- Neighbour 1: a plastic wall 2.5 mm thick with a conical hole, 26.7 mm across outside and 25.2 mm inside.
- Neighbour 2: a supply cable, usually 15 mm across, sometimes 8 to 16 mm. It crosses the wall 33° off the hole's axis. A separate clamp takes any pull.
- Job: seals the cable where it enters the wiring space of an outdoor car charger. The installer fits it from outside, by hand, and adapts it to the cable on site.
- Room outside the wall: 29.5 mm across, centred on the hole.
- Splashing water and dust, -30 to +40 °C.
- Quantity: 100,000 a year.

One piece has to seal on two things: a rigid hole and a cable whose size and angle vary. Pressed EPDM does both and lasts outdoors.

The rim is a groove as wide as the 2.5 mm wall. Outside is a flange of 29 mm, just inside the room allowed. Inside is a lip of 27.4 mm, 1.1 mm a side larger than the hole, with a tapered nose so that a thumb can push it in. The neck follows the hole's cone about 0.3 mm oversize a side, which makes the seal. The skirt behind it is hollow, so the lip can fold inward.

A skin 1.5 mm thick spans the middle. The installer trims its hole 1 mm under the cable; for a 15 mm cable it is 14 mm. About 4 mm of free skin remains round the hole, which stretches to follow the slanting cable. The lip is small enough to strip out of a two-part mould.

The part in CadQuery (millimetres):

```python
"""Grommet. Drawn with its skin trimmed 1 under the cable."""

import cadquery as cq

WALL = 2.5
ENTRY_D = 25
CABLE_D = 15


def make_blanking_plug():
    neck, lip = ENTRY_D / 2, 1.5
    return (
        cq.Workplane("XZ")
        .polyline([
            (0, 0), (neck - 1.2, 0), (neck - 1.6, -WALL - lip), (neck + 0.2, -WALL - lip),
            (neck + 1.2, -WALL - 0.5), (neck + 1.2, -WALL), (neck + 0.4, -WALL),
            (neck + 1.1, 0), (neck + 2, 0), (neck + 2, lip), (0, lip),
        ])
        .close()
        .revolve(360, (0, 0, 0), (0, 1, 0))
    )


grommet = make_blanking_plug().faces(">Z").workplane(origin=(0, 0, 0)).hole(CABLE_D - 1)

result = grommet
```
